First gear of a toy car's drive, on the shaft of a small DC motor. Distances run from the motor's front face.

- Shaft: 1 mm across, 4 mm long, its end knurled to 1.06 mm. A boss round it stands out 0.8 mm.
- It drives a nylon crown gear with 36 teeth, module 0.3, 20° pressure angle, whose axis crosses at a right angle 8.5 mm ahead. The crown's teeth lie between 2.2 and 3.1 mm; its hub begins at 5.9 mm.
- This stage must reduce 3.6 to 1.
- Speed 10,000 rpm; torque up to 0.65 mN m from the motor, and 0.8 mN m when a child pushes the car.
- It must not slip or split on the shaft, and its position must not depend on the worker who fits it.
- Greased, in a closed case; quiet.
- Two per car, 60,000 a year.

The ratio fixes ten teeth, and that few would be undercut at the root. A profile shift of 0.4 modules cures nearly all of it (17 - 10 over 17 is 0.41) and thickens the teeth. It also leaves about 0.75 mm of plastic between tooth root and bore.

Acetal runs quietly against nylon, and injection moulding gives such small teeth without cutting.

The bore is 0.98 mm, slightly under the shaft's size, so the knurl bites into it. It is blind: 2.6 mm deep, with 0.8 mm of solid end. The worker presses until the shaft stops, and the gear then always lies from 1.4 to 4.8 mm, over the whole width of the crown's teeth and clear of boss and hub.

The closed end has a second use. The mould is filled through its middle, so the plastic flows evenly down round the bore and leaves no weld line, where a pressed gear would split first.

The part in CadQuery (millimetres):

```python
"""Motor pinion. z = 0 is its open end, 1.4 mm ahead of the motor's front face; +z points away from the motor."""

import math
import cadquery as cq

MODULE, PRESSURE_ANGLE, BACKLASH, TIP_CLEARANCE = 0.3, 20, 0.05, 0.25
MOTOR_TEETH = 10
TOOTH_FORMS = {MOTOR_TEETH: (0.4, 0.95)}
MOTOR_SHAFT_D = 1
MOTOR_PINION_L, PINION_CAP = 2.6, 0.8  # the shaft stops on the pinion's closed end
PRESS = 0.02


def tooth_angle(teeth, r):
    """Half the angle that an involute tooth fills at the radius r."""
    involute, pitch = lambda a: math.tan(a) - a, MODULE * teeth / 2
    pressure, shift = math.radians(PRESSURE_ANGLE), TOOTH_FORMS[teeth][0]
    at_pitch = (math.pi / 2 + 2 * shift * math.tan(pressure)) / teeth - BACKLASH / (4 * pitch)
    return at_pitch + involute(pressure) - involute(math.acos(min(pitch * math.cos(pressure) / r, 1)))


def root_and_tip(teeth):
    shift, addendum = TOOTH_FORMS[teeth]
    return MODULE * (teeth / 2 + shift - addendum - TIP_CLEARANCE), MODULE * (teeth / 2 + shift + addendum)


def gear(teeth, z):
    """A pinion's outline has a tooth on +x."""
    (root, tip), base = root_and_tip(teeth), MODULE * teeth / 2 * math.cos(math.radians(PRESSURE_ANGLE))
    middle = (base + tip) / 2
    turn = lambda k, r, side: 2 * math.pi * k / teeth + side * tooth_angle(teeth, r)
    at = lambda k, r, side: (r * math.cos(turn(k, r, side)), r * math.sin(turn(k, r, side)))
    profile = cq.Workplane("XY", origin=(0, 0, z)).moveTo(*at(-1, base, 1))
    for k in range(teeth):
        profile = (
            profile.lineTo(*at(k - 1, root, 1))
            .lineTo(*at(k, root, -1))
            .lineTo(*at(k, base, -1))
            .threePointArc(at(k, middle, -1), at(k, tip, -1))
            .lineTo(*at(k, tip, 1))
            .threePointArc(at(k, middle, 1), at(k, base, 1))
        )
    return profile.close()


bore = cq.Workplane("XY").circle(MOTOR_SHAFT_D * (1 - PRESS) / 2).extrude(MOTOR_PINION_L)

result = (
    gear(MOTOR_TEETH, 0)
    .extrude(MOTOR_PINION_L + PINION_CAP)
    .cut(bore)
    .faces("<Z")
    .edges(cq.selectors.NearestToPointSelector((0, 0, 0)))
    .chamfer(0.15)
)
```
